- On a spraying drone, two tubular hoops brace the landing legs, one on each side. The legs splay outward, and a hard landing pushes them apart. This part holds the hoops together, so that the plastic tank between them isn't pulled.
- Datum: the midpoint between the hoops, on the line of their fixing holes.
- The hoops are 32 mm tubes with centres 492.6 mm apart on that line. Each has a 6.6 mm hole right through, along the line. There the tubes run 5° out of square to it.
- Free room round the line: 25 mm below, 15 mm above, 24 mm ahead, 50 mm behind. Two 10 mm hoses rise past it, 108 mm either side of the datum, and leave only 9 mm ahead there.
- Pull: about 0.5 kN in a 3 g landing with a full tank.
- Mud, crop chemicals, hosing.
- 4,000 a year; fitted from outside with hand tools.

A pull of 0.5 kN is small, so the fixing decides the size. Screws come through the hoops along the tie's own line, which suits a tube tapped at both ends.

The tube is 12 mm across with a 3.5 mm wall. Its 5 mm bore is exactly the tapping size for M6, so the ends need no drilling, only a thread 16 mm deep. Even round the thread, the section of 85 mm² sees only 6 MPa, and 12 mm fits the room, though with only about 3 mm to spare at the two hoses. A thicker tube would soon rub them.

The straight gap between the hoops is 460.6 mm, but the tie is sawn to 459.5 mm. Because the hoops cross its ends 5° out of square, the rim of each end touches first, about 0.5 mm early.

6061-T6 is light and taps well, and anodising protects it from the chemicals.

The part in build123d (millimetres):

```python
"""Cross tie."""

import math
from collections import namedtuple
from build123d import *

X = Vector(1, 0, 0)
SIDES = (-1, 1)
DRAFT = 1.0
PITCH = {3: 0.5, 4: 0.7, 5: 0.8, 6: 1.0, 8: 1.25}
Bore = namedtuple("Bore", "at along d depth kind", defaults=["drill"])  # kind: drill, ream or tap


def polar(r, angle, about=(0, 0)):
    return about[0] + r * math.cos(math.radians(angle)), about[1] + r * math.sin(math.radians(angle))


def slope(angle):
    return math.tan(math.radians(angle))


NUT_HEAD = 1
MOUNT_AT = (135, 184)
RAIL_Y = MOUNT_AT[1]
RAIL_TOP = 447
RAIL_WALL = 2
LEG_D = 28
LEG_SPLAY = 12.3
HOOP_D = 32
HOOP_R = 58
SKID_T = 2.5
LEG_TOP_Z = RAIL_TOP - RAIL_WALL - NUT_HEAD - LEG_D / 2
LEG_DROP = (LEG_TOP_Z - LEG_D / 2 - SKID_T) / math.cos(math.radians(LEG_SPLAY))
TANK_SEAT = 165
HOOP_DROP = (LEG_TOP_Z - TANK_SEAT + HOOP_D / 2) / math.cos(math.radians(LEG_SPLAY))
HOOP_X = 104
SKID_X = (166, 360)
HOOP_CORNER, SKID_CORNER = Vector(HOOP_X, 0, -HOOP_DROP), Vector(SKID_X[0], 0, -LEG_DROP)
HOOP_WAY = (SKID_CORNER - HOOP_CORNER).normalized()
TIE_X, TIE_D, TIE_WALL, TIE_SEAT = 90, 12, 3.5, HOOP_D / 2 + 0.55
TIE_DROP = HOOP_DROP + HOOP_R - math.sqrt(HOOP_R ** 2 - (TIE_X - HOOP_X + HOOP_R * slope(HOOP_WAY.get_angle(X) / 2)) ** 2)
TIE_Y, TIE_Z = polar(TIE_DROP, LEG_SPLAY - 90, (RAIL_Y, LEG_TOP_Z))
TIE_HALF = TIE_Y - TIE_SEAT
TIE_BORES = [Bore((s * TIE_HALF, 0, 0), -s * X, 6, 16, "tap") for s in SIDES]
ADD = Mode.ADD
CUT = Mode.SUBTRACT
END = Plane.YZ


def outline(points, r=0):
    """A polygon with corner radius r; a third number at a corner is its own radius."""
    with BuildSketch(mode=Mode.PRIVATE) as sketch:
        flat = [tuple(p[:2]) for p in points]
        turning = sum(a[0] * b[1] - a[1] * b[0] for a, b in zip(flat, flat[1:] + flat[:1]))
        Polygon(*(flat if turning > 0 else flat[::-1]), align=None)
        for p in points:
            if radius := (p[2] if len(p) > 2 else r):
                fillet(sketch.vertices().sort_by_distance((*p[:2], 0))[0], radius)
    return sketch.sketch


def posts(points, d, z0, z1, mode=ADD, on=Plane.XY, draft=DRAFT):
    """Bosses or cored holes, d across at z0 and narrowing toward z1."""
    h, way = abs(z1 - z0), on.z_dir * math.copysign(1, z1 - z0)
    planes = [Plane(on.from_local_coords((*p, z0)), on.x_dir, way) for p in points]
    add([Solid.make_cone(d / 2, d / 2 - h * slope(draft), h, p) if draft else Solid.make_cylinder(d / 2, h, p) for p in planes], mode=mode)


def barrel(d, z0, z1, mode=ADD, on=Plane.XY, at=(0, 0)):
    posts([at], d, z0, z1, mode, on, 0)


def turned(points, mode=ADD, on=Plane.XY):
    """A profile of (radius, height) revolved about the plane's normal."""
    revolve(Plane(on.origin, on.x_dir, -on.y_dir) * outline(points), Axis(on.origin, on.z_dir), mode=mode)


def tap_drill(bore):
    return round(bore.d - PITCH[bore.d] + 0.01, 1), bore.depth + 2.5 * PITCH[bore.d]


def drill(bores):
    """Drilled, reamed and tapped holes, each ending in the drill's point."""
    for b in bores:
        d, depth = tap_drill(b) if b.kind == "tap" else (b.d, b.depth)
        steps = [(b.d / 2, b.depth), (d / 2, b.depth)] if b.kind == "tap" else []
        turned([(0, -1), (b.d / 2, -1), *steps, (d / 2, depth), (0, depth + 0.3 * d)], CUT, Plane(b.at, z_dir=b.along))


with BuildPart() as tie:
    barrel(TIE_D, -TIE_HALF, TIE_HALF, on=END)
    barrel(TIE_D - 2 * TIE_WALL, -TIE_HALF, TIE_HALF, CUT, END)
    drill(TIE_BORES)

result = tie.part
```
